A mower's cutter bar has a beam above and a flat steel back near the ground. One leg at each end of the beam joins the two.

Origin: the middle of the back's top face; y forward, z up.

- Back: 60 mm wide, 20 mm thick, steel.
- Beam: steel tube 100 × 100 × 4 mm, its middle at y = 27, z = 207 mm. The leg covers its open end.
- 38 mm outside the beam's end is the pivot, at y = 0, of two knife arms. They are 25 mm wide, lie between z = 0 and 61 mm, reach forward and swing up to 11° toward the leg. From y = 28 mm on, the upper one has a leaf spring 34 mm wide, at z = 34 to 41 mm.
- Worst load: the skid below catches a stone while both drums pull, 6 kN rearward at z = −68 mm.
- The finished frame is coated and baked.
- Mud, stones, wet grass. 80 a year.

Most of the load lies in the plane of the leg, so a plate on edge carries it best. It is laser-cut from 10 mm S355 and welded to beam and back.

Low down it is only 56 mm wide. There the upper arm's leaf swings past its face with 5 mm to spare; further forward, at the beam's front, it would strike the leg by 4 mm. From z = 50 mm its front edge curves and slopes out until it is 112 mm wide, 6 mm beyond the beam on each side for the weld.

The weakest section lies near the top of the arms, where the leg is 58 mm wide: 6 kN × 129 mm = 774 Nm on a modulus of 5,560 mm³, or about 140 MPa.

A 12 mm hole vents the tube, which the leg would otherwise seal before it is baked. The hole stays open, so its lower edge is level with the tube's floor, at z = 161 mm, and water that gets in runs out again. At the beam's mid-height the hole would let it stand 40 mm deep. The leg is 112 mm wide there, and the hole lies in the middle of that width, where bending hardly loads the plate.

The part in FreeCAD (millimetres):

```python
"""Bar leg. It stays as narrow as its foot where the outer guide arms swing past.

Here x points forward, y up and z through the plate; the middle of the back's top face lies at x = 528, y = 48.
"""

import FreeCAD as App
import Part
from FreeCAD import Vector

SIDES = (-1, 1)
HEAD_Z = 255
BEAM_Y = 555
BEAM_BOX = 100
BEAM_WALL = 4
LEG_T = 10
BACK_Y = 528
BACK_W = 60
BACK_T = 20
SKID_T = 8
SPACER = (40, 58, 10)
SPACERS_UNDER = 2
GUIDE_HUB = 27.5
GUIDE_BUSH = (20, 12, 26, 1)
GUIDE_SHIM, GUIDE_PLAY = (18, 25, 1), 0.1  # DIN 988; shims of 0.5 to 1.5 bring the tips of the lower arms into one plane, and one between the arms is picked to leave each its end play


def prism(corners, low, high):
    """A prism through corners (u, v) or (u, v, radius)."""
    points = [Vector(c[0], c[1], low) for c in corners]
    solid = Part.Face(Part.makePolygon(points + points[:1])).extrude(Vector(0, 0, high - low))
    for corner in corners:
        if len(corner) > 2:
            middle = Vector(corner[0], corner[1], (low + high) / 2)
            edges = [e for e in solid.Edges if (e.CenterOfMass - middle).Length < 1e-4]
            solid = solid.makeFillet(corner[2], edges)
    return solid


BEAM_FRONT, BEAM_REAR = BEAM_Y + BEAM_BOX / 2, BEAM_Y - BEAM_BOX / 2
BACK_Z = SKID_T + SPACERS_UNDER * SPACER[2]
BACK_TOP = BACK_Z + BACK_T
LEG_FOOT = [(BACK_Y + side * (BACK_W / 2 - 2), BACK_TOP) for side in SIDES]
LOWER_HUB = (GUIDE_SHIM[2] + GUIDE_BUSH[3], GUIDE_SHIM[2] + GUIDE_BUSH[3] + GUIDE_HUB)
GUIDE_TIER = LOWER_HUB[1] + GUIDE_BUSH[3] + GUIDE_PLAY  # a shim, an arm with its bushes, and its play
GUIDE_PIN_L = 2 * GUIDE_TIER

top = HEAD_Z + BEAM_BOX / 2 + 5
part = prism([*LEG_FOOT, (LEG_FOOT[1][0], BACK_TOP + GUIDE_PIN_L, 40), (BEAM_FRONT + 6, top - BEAM_BOX - 15, 40), (BEAM_FRONT + 6, top, 12), (BEAM_REAR - 6, top, 12)], 0, LEG_T)
part = part.cut(Part.makeCylinder(12 / 2, LEG_T, Vector(BEAM_Y, HEAD_Z - BEAM_BOX / 2 + BEAM_WALL + 6, 0)))  # vents the beam, and drains it from its floor

result = part
Part.show(result)
```
